Engine supports and cargo eyes in a drone are screwed through square aluminium tubes, 20 × 20 mm with 1.2 mm walls. Each M6 screw runs straight through the tube's middle and is tightened to about 6 kN, with a washer of 18 mm diameter under the tube. The thin walls would cave in under that. Something must carry the clamping force from the washer to the inside of the upper wall, and it has to go in after the tube is already bonded into the airframe, from below. One aircraft has twelve such screws, so 480 are needed a year. At eight of them, those in the two lower tubes, a 6 mm birch plywood floor lies on the tube, under the engine support or the eye; an eye's collar is 17 mm in diameter.

The clamping force needs a straight column round the screw, and a sawn length of drawn tube is exactly that. I choose 10 × 1.5 mm in 6061-T6: the 7 mm bore passes an M6 screw freely, and the ring's area is 40 mm². At 6 kN it is pressed with 150 MPa, against a yield of about 276 MPa.

It goes in from below, so the lower wall has to be opened for it while the upper wall keeps only the screw's hole. The bush is 18.8 mm long, the tube's 20 mm less one wall. Its top then bears on the inside of the upper wall and its foot is flush with the tube's underside, where the washer covers both. It needs no shoulder, thread or finish.

At the eight screws in the lower tubes the plywood is clamped too, above the bush. Alone it would fail: at 6 kN an eye's collar presses it with about 31 MPa, while birch begins to crush across the grain at roughly 7 MPa, so the floor would give and the screw would lose its tension. I therefore ask the floor's designer to drill those eight holes 10.2 mm and to glue into each a 6 mm length of this same tube, flush with both faces. The support or the eye then stands on that ring, the ring on the tube's upper wall, and the wall on the bush. The ring has the bush's 40 mm², so it too is pressed with 150 MPa, well under its yield. One length of bush thus serves all twelve screws, and every upper wall keeps its small hole.

CAD program (CadQuery, mm):

```python
"""Longeron bush."""

import cadquery as cq

LONGERON = 20
LONGERON_WALL = 1.2
LONGERON_BUSH = (10, 1.5)  # diameter, wall; it stands in the tube round each M6 screw, and takes its pull


def round_tube(d, wall, length):
    """Along Y from 0."""
    return cq.Workplane("XZ").circle(d / 2).circle(d / 2 - wall).extrude(-length)


def make_longeron_bush():
    return round_tube(*LONGERON_BUSH, LONGERON - LONGERON_WALL)


result = make_longeron_bush()
```
